Between the base (z = 7 mm from the back plate) and the mechanism cover (z = 43) of a three-pole 80 A, 415 V switch, one part must keep the poles apart and carry the moving parts. Poles lie at x = 0 and ±23.5, and the drive axis at x = y = 0. In each pole two copper bars 10.4 x 2.5 mm have their contact limbs at z = 32, from y = ±6.5 outward, pushed toward the door with 14 N each. Steel arc plates, 20.2 x 6.9 x 8 mm, stand from y = ±9.3 at z = 22 to 30. A carrier 67 mm long and 9 thick crosses all poles at y = 0 and travels 5.2 mm in z; its two arms reach forward at x = ±13.3 to 17.8 and bear studs that reach inward to x = ±9.8, between the cams of a ring behind them, which close the switch, and those of a rotor in front, which open it. Two springs at x = ±23.5 push the carrier back from the roof. A cam ring of 26 mm diameter and 15.05 bore, its back at z = 36.2, and a rotor of 14.9 bore turn on the axis. The rotor's lugs must stop at x = ±13.3, 8 to 11 mm off centre, just in front of z = 43. Four 2.9 mm screws pass at (±11.75, ±18.5). The bars' outer ends lie in terminal cages 16 mm wide and 12 long at y = ±29.5, whose M5 screws are turned from the front; the wires enter through mouths on the base, 15 mm wide and up to z = 18.8, which stand in the end walls. Two detent sliders run in front of the part, their backs at z = 46.8, and a shroud over each end snaps onto the sides at y = ±27.5, z = 15.5. The body may be 80 mm wide, and 50,000 are made yearly.

Everything inside is either live or moving, so the part must insulate and locate at once. PA6-GF30 V0, injection moulded, does both. All three chambers open to the back, so one core forms them with their partitions, 2.6 mm thick at the roof, and the outer walls are 2 mm.

Seats behind the roof take the contact limbs' forward push. Ribs before, behind and over each arc plate hold it without fasteners. Slots across the partitions guide the carrier.

On the front, a 26.6 mm well takes the cam ring. A 14.8 mm spigot in it carries both ring and rotor, so the two cams share one centre. The spigot is closed at its root by 1.5 mm of plastic, which separates the drive from the live chambers.

Four beds 3.7 mm high stand on the front face; their inner ends, at x = ±13.3, stop the rotor. Windows in the side walls show the carrier's ends as a true position sign. Tubes keep the screws away from the arc chambers.

The part in build123d (millimetres):

```python
"""Housing."""

from build123d import *

DRAFT = 0.5
WALL = 2
PLAY = 0.3
SHUT_OFF = 3  # the lean of edges where a mould's halves shut on each other
CUT = Mode.SUBTRACT
WIDTH = 72
DECK = 43
PITCH = 23.5
WAIST, END_W, END_H, END_FRONT, END_ROOF = 45.5, 68, 76, 41.2, 39.5
SEAM = 7
WINDOW_H, WINDOW_Z, SIGHT_Z = 5.4, 20, 31
SIDE_KEY_Y, SIDE_DIMPLE_Y, SIDE_KEY_Z = 10, 18, 16
BARB_Y, BARB_Z, BARB_W, BARB_H = 27.5, 15.5, 4, 0.9
ACCESS_D = 6.5
RIB_H = 4
TIE_Y, TIE_SEAT, TIE_BOSS = 18.5, 14, 9  # housing screws
BAR_W = 10.4
BAR_T = 2.5
BAR_END, RISER_Y, BAR_TIP, BAR_Z, CONTACT_Z = 36.6, 18, 6.5, 19.1, 32
LINTEL = BAR_Z - PLAY  # the top of a wire mouth, which stands before the bar's end
MOUTH_W = 15.4  # the housing's notch for a wire mouth, at the seam
SEAT_Y = 11.5
GAP, OVERTRAVEL = 4, 1.2
STROKE = GAP + OVERTRAVEL
TERMINAL_Y = 29.5
CAGE_W = 16
CHUTE_W = 20.2
CHUTE_L = 6.9
CHUTE_H = 8
CHUTE_T = 0.8
CHUTE_Y, CHUTE_Z, CHUTE_RIB = 9.3, 22, 1.5
CARRIER_L = 67
CARRIER_T = 9
FIN_T = 1.5
FIN_W = 14.8
HORN_X = 13.3
HORN_SLOT = 6.4
NOSE_H = 45
WELL_D, WELL_Z, RING_Z, SPIGOT_D = 26.6, -7, -6.8, 14.8
STUD_WAY = 28, 10.3  # the well's widening for the carrier's studs, at the deck
TRACK_IN, TRACK_OUT = 9.8, 13
CAM_Z = -1.5
DWELL = 3
TOOTH = 90
HEEL = 15
DISC_Z = CAM_Z + STROKE
DISC_D = 26.6
BED_L = 20
DETENT_Y = 9.8
SOCKET_Z = 11


def both(x, y):
    return [(x, y), (-x, -y)]


def four(x, y):
    return both(x, y) + both(-x, y)


def poles(y):
    return [(x, side * y) for side in (1, -1) for x in POLES]


def flanks(x, y):
    return [(pole + side * x, at) for pole, at in poles(y) for side in (1, -1)]


POLES, BETWEEN = (-PITCH, 0, PITCH), PITCH / 2
TIES = four(BETWEEN, TIE_Y)
CHUTE_X = (CHUTE_W - CHUTE_T) / 2


def pad(outline, z0, z1, at=((0, 0),), mode=Mode.ADD, draft=DRAFT, ease=0, lean=None):
    """Extrudes an outline from z0 to z1 at each place, with draft toward z1; ease rounds the edges there.

    lean names an axis: the two end faces along it take the shut-off angle.
    """
    way = 1 if z1 > z0 else -1
    solid = extrude(outline, abs(z1 - z0), dir=(0, 0, way), mode=Mode.PRIVATE).solid()
    if draft:
        solid = solid.draft(solid.faces().filter_by(Plane.XY, reverse=True), Plane.XY, way * draft)
    if lean:
        ends = solid.faces().sort_by(lean)
        solid = solid.draft([ends[0], ends[-1]], Plane.XY, way * SHUT_OFF)
    if ease:
        solid = solid.fillet(ease, solid.faces().sort_by(Axis.Z, reverse=way > 0)[0].edges())
    with Locations(*[(x, y, z0) for x, y in at]):
        add(solid, mode=mode)


def block(w, h, z0, z1, at=((0, 0),), mode=Mode.ADD, r=0, draft=DRAFT, ease=0, lean=None):
    """A drafted wall or pocket."""
    with BuildSketch() as outline:
        RectangleRounded(w, h, r) if r else Rectangle(w, h)
    pad(outline.sketch, z0, z1, at, mode, draft, ease, lean)


def post(d, z0, z1, at=((0, 0),), mode=Mode.ADD, draft=DRAFT, ease=0):
    """A drafted boss or hole."""
    with BuildSketch() as outline:
        Circle(d / 2)
    pad(outline.sketch, z0, z1, at, mode, draft, ease)


def sector(inner, outer, start, end):
    """A part of a ring, between two angles."""
    with BuildSketch() as outline:
        with BuildLine():
            arcs = [CenterArc((0, 0), r, start, end - start) for r in (inner, outer)]
            for at in (0, 1):
                Line(arcs[0] @ at, arcs[1] @ at)
        make_face()
    return outline.sketch


def wire_notches():
    """The openings in the housing's end walls that take the base's wire mouths"""
    with BuildPart() as notches:
        block(MOUTH_W, WALL + 3, SEAM, LINTEL, poles((END_H - WALL) / 2), draft=SHUT_OFF)
    return notches.part


inside, seat, ribs = DECK - WALL, CONTACT_Z + BAR_T, CONTACT_Z + 1
with BuildPart() as housing:
    block(WIDTH, WAIST, SEAM, DECK, r=1)
    block(END_W, END_H, SEAM, END_FRONT, r=1)
    # Three chambers; each vents past its own cages to the wire entries, and a wall keeps the gas off the screw holes
    block(WIDTH - 2 * WALL, WAIST - 2 * WALL, SEAM, inside, mode=CUT, r=1, ease=0.5)
    block(END_W - 2 * WALL + 0.2, END_H - 2 * WALL, SEAM, END_ROOF, mode=CUT, r=1, ease=0.5)
    block(2.6, END_H - WALL, inside, SEAM, both(BETWEEN, 0))
    block(END_W - WALL, 2.6, END_ROOF, BAR_Z + 5, both(0, RISER_Y + BAR_T + 1.5))
    for y, z in ((TERMINAL_Y - 3.7, TIE_SEAT + WALL + RIB_H + 1), (TERMINAL_Y + 3.7, SEAM + RIB_H + 1)):
        block(PITCH - CAGE_W - 0.2, 1.6, END_ROOF, z, four(BETWEEN, y))
    # Guides for the carrier and pips for its springs
    block(4, CARRIER_T + 0.7, SEAM, seat, both(BETWEEN, 0), CUT)
    block(WIDTH - WALL, 1.6, inside, ribs, both(0, BAR_TIP - 0.9))
    block(4, 1.6, inside, CHUTE_Z, four(CARRIER_L / 2 - 0.5, BAR_TIP - 0.9))
    post(4.2, inside, inside - 4, both(PITCH, 0), draft=3)
    # Ribs before, behind and over each arc chute
    block(4, CHUTE_RIB, inside, CHUTE_Z, flanks(CHUTE_X - 0.5, CHUTE_Y - CHUTE_RIB / 2))
    block(5, CHUTE_RIB, inside, CHUTE_Z, flanks(CHUTE_X - 1, CHUTE_Y + CHUTE_L + CHUTE_RIB / 2))
    block(4.4, WALL, inside, CHUTE_Z + CHUTE_H + 0.1, flanks(CHUTE_X - 0.7, SEAT_Y))
    # Seats for the fixed contacts; the end wall covers their ends
    block(BAR_W + 4, WALL, inside, ribs, poles(SEAT_Y))
    block(BAR_W + PLAY, 3, CONTACT_Z, seat, poles(SEAT_Y), CUT)
    add(wire_notches(), mode=CUT)
    block(BAR_W + PLAY, 2, LINTEL, BAR_Z + BAR_T, poles(BAR_END - 0.9), CUT)
    post(ACCESS_D + 1.5, END_ROOF, END_FRONT, poles(TERMINAL_Y), CUT, draft=0)
    # Screw tubes
    post(7, inside, TIE_SEAT + WALL, TIES)
    post(TIE_BOSS + PLAY, SEAM, TIE_SEAT + WALL, TIES, CUT)
    post(3.7, TIE_SEAT + WALL, DECK, TIES, CUT)
    # Well for the cam ring, with its thrust face, stops and spigot, and slots for the carrier's horns, studs and fins
    floor = DECK + WELL_Z
    post(WELL_D + 3.4, inside, seat)
    post(WELL_D, DECK, floor, mode=CUT)
    block(*STUD_WAY, DECK, floor, mode=CUT, draft=SHUT_OFF)
    post(2 * (TRACK_IN - PLAY) - 0.4, floor, DECK + RING_Z)
    post(SPIGOT_D, floor, DECK + SOCKET_Z - WALL - 0.5)
    post(SPIGOT_D - 2 * WALL, DECK + SOCKET_Z, floor, mode=CUT)
    with PolarLocations(0, 2, DWELL + TOOTH):
        pad(sector(TRACK_IN + 0.5, TRACK_OUT + 1, 0, HEEL), floor, DECK + CAM_Z - 1)
    block(HORN_SLOT, CARRIER_T + 0.5, ribs, DECK, both(HORN_X + (HORN_SLOT - 0.5) / 2, 0), CUT)
    block(4, CARRIER_T, seat, floor, both(TRACK_IN - PLAY + 2, 0), CUT)
    block(FIN_T + 0.5, FIN_W + 0.5, ribs, inside, both(HORN_X + FIN_T / 2, 0), CUT)
    # On the deck: the sliders' beds, whose inner ends stop the rotor, and the cover's locators
    block(BED_L, 3, DECK, DECK + DISC_Z, four((DISC_D + BED_L) / 2, DETENT_Y))
    block(12, 1.5, DECK, DECK + 2, both(0, NOSE_H / 2 - WALL - 0.85))
    # Sides: windows for the position flags, keys for an add-on pole, barbs for the shrouds
    block(WALL + 0.4, WINDOW_H, WINDOW_Z, SIGHT_Z, both(WIDTH / 2, 0), CUT, draft=0)
    block(2 * WALL + 1, WINDOW_H, SIGHT_Z, inside, both(WIDTH / 2, 0), CUT, draft=0)
    block(1.5, 4, SEAM, SIDE_KEY_Z, both(-WIDTH / 2, SIDE_KEY_Y), CUT, draft=0)
    block(1.5, 2.5, SIDE_KEY_Z - 2.5, SIDE_KEY_Z, both(WIDTH / 2, SIDE_DIMPLE_Y), CUT, draft=0)
    with BuildSketch(Plane.XY.offset(BARB_Z)):
        x = END_W / 2
        Polygon((x - 0.2, BARB_Y), (x + BARB_H, BARB_Y), (x + BARB_H, BARB_Y + 0.4), (x - 0.2, BARB_Y + 2.4), align=None)
        mirror(about=Plane.YZ)
        mirror(about=Plane.XZ)
    extrude(amount=BARB_W / 2, dir=(0, 0, 1), both=True)

result = housing.part
```
